- Carries the controller and two motor drivers of a small guided vehicle, so that they are built and wired on the bench and lowered in as one unit.
- It lies on a steel shelf. Datum: the shelf's middle; x across, y rearward, mm.
- M4 nuts in the shelf at (±100, −70) and (±100, 25).
- Controller board 170 × 100, centred at y −22, with M3 holes at x ±27 and ±80, y −67 and 23. It needs 10 mm of air below.
- Drivers, 84 × 52 each, at (±68, 68), on two M3 points 74 apart across. They give off heat through their bases.
- Keep clear of cable grommets, 21 diameter, at (±122, ±92) and (±42, −92), and of sockets, 16 × 32, at (±16, 86).
- Cross walls stand at y ±107.
- 300 a year, dry indoor air.

Everything here sits in one plane, so a flat plate is enough. The drivers' heat decides the material: 2 mm of 5052-H32 aluminium spreads it over the whole tray and into the shelf. It is left bright, so no paint lies between driver and metal.

The outline is 220 × 178 mm, and 222 mm wide at the drivers' outer studs. Its sides and front edge reach as far as the cable grommets allow with 1.5 mm to spare, and its rear edge ends 9 mm short of the cross wall. A notch 50 mm wide and 32 mm deep in the rear edge passes both sockets.

All fixings are pressed in before the boards go on: eight standoffs for the controller, in 4.2 mm holes, and four M3 studs for the drivers. Nothing then has to be held from below. A standoff's length counts from the tray's underside, so 10 mm ones would leave only 8 mm of air under the controller, 2 mm too little: they are 12 mm long, and leave 10 mm. With straight sides the two outer studs would sit 5 mm from the edge, where about 5.6 mm is usual for M3, and the edge could bulge as they are pressed in. So each side steps out by 1 mm there, over a length of 12 mm: that leaves 6 mm beside the stud, and the step stays 10 mm clear of the rear grommet. The four M4 screws lie outside the board and ahead of the drivers, where a straight driver reaches them with the unit complete. Laser cutting makes the outline and every hole in one step.

The part in build123d (millimetres):

```python
"""Electronics tray. Aluminium: it spreads the drivers' heat."""

from build123d import *

SIDES = (1, -1)  # left, right
ENDS = (-1, 1)  # front, rear
CLEAR = {3: 3.4, 4: 4.5, 5: 5.5, 6: 6.6}  # clearance holes for screws
WINDOW_R = 4
TRAY, TRAY_Y, TRAY_NOTCH, TRAY_SCREW_X, TRAY_SCREW_Y = (220, 178, 2), 9, (50, 32), 100, (-70, 25)
DRIVER_X = 68
DRIVER_Y = 68
DRIVER_STUDS = 74
STUD_EDGE = 6  # least distance from a stud's middle to the tray's edge; about 5.6 is usual for M3
BOARD_Y = -22
BOARD_HOLES = [(x, y) for y in (-45, 45) for x in (-80, -27, 27, 80)]
STANDOFF_D = 4.2  # for M3 standoffs 12 long, counted from the tray's underside: 10 of air under the board
TRAY_HOLES = [(s * TRAY_SCREW_X, y) for s in SIDES for y in TRAY_SCREW_Y]
DRIVER_HOLES = [(s * DRIVER_X + e * DRIVER_STUDS / 2, DRIVER_Y) for s in SIDES for e in ENDS]
STANDOFF_HOLES = [(x, BOARD_Y + y) for x, y in BOARD_HOLES]


def holes(places, diameter):
    """Round holes as a sketch of their own, for the caller to add or subtract."""
    with BuildSketch(mode=Mode.PRIVATE) as pattern:
        with Locations(*places):
            Circle(diameter / 2)
    return pattern.sketch


with BuildPart() as tray:
    with BuildSketch():
        with Locations((0, TRAY_Y)):
            RectangleRounded(*TRAY[:2], WINDOW_R)
        with Locations((0, DRIVER_Y)):  # the sides step out beside the outer studs
            Rectangle(2 * DRIVER_X + DRIVER_STUDS + 2 * STUD_EDGE, 2 * STUD_EDGE)
        with Locations((0, TRAY_Y + TRAY[1] / 2)):  # the motors' sockets stand here
            RectangleRounded(TRAY_NOTCH[0], 2 * TRAY_NOTCH[1], WINDOW_R, mode=Mode.SUBTRACT)
        add(holes(TRAY_HOLES, CLEAR[4]), mode=Mode.SUBTRACT)
        add(holes(STANDOFF_HOLES, STANDOFF_D), mode=Mode.SUBTRACT)
        add(holes(DRIVER_HOLES, 3), mode=Mode.SUBTRACT)
    extrude(amount=TRAY[2])

result = tray.part
```
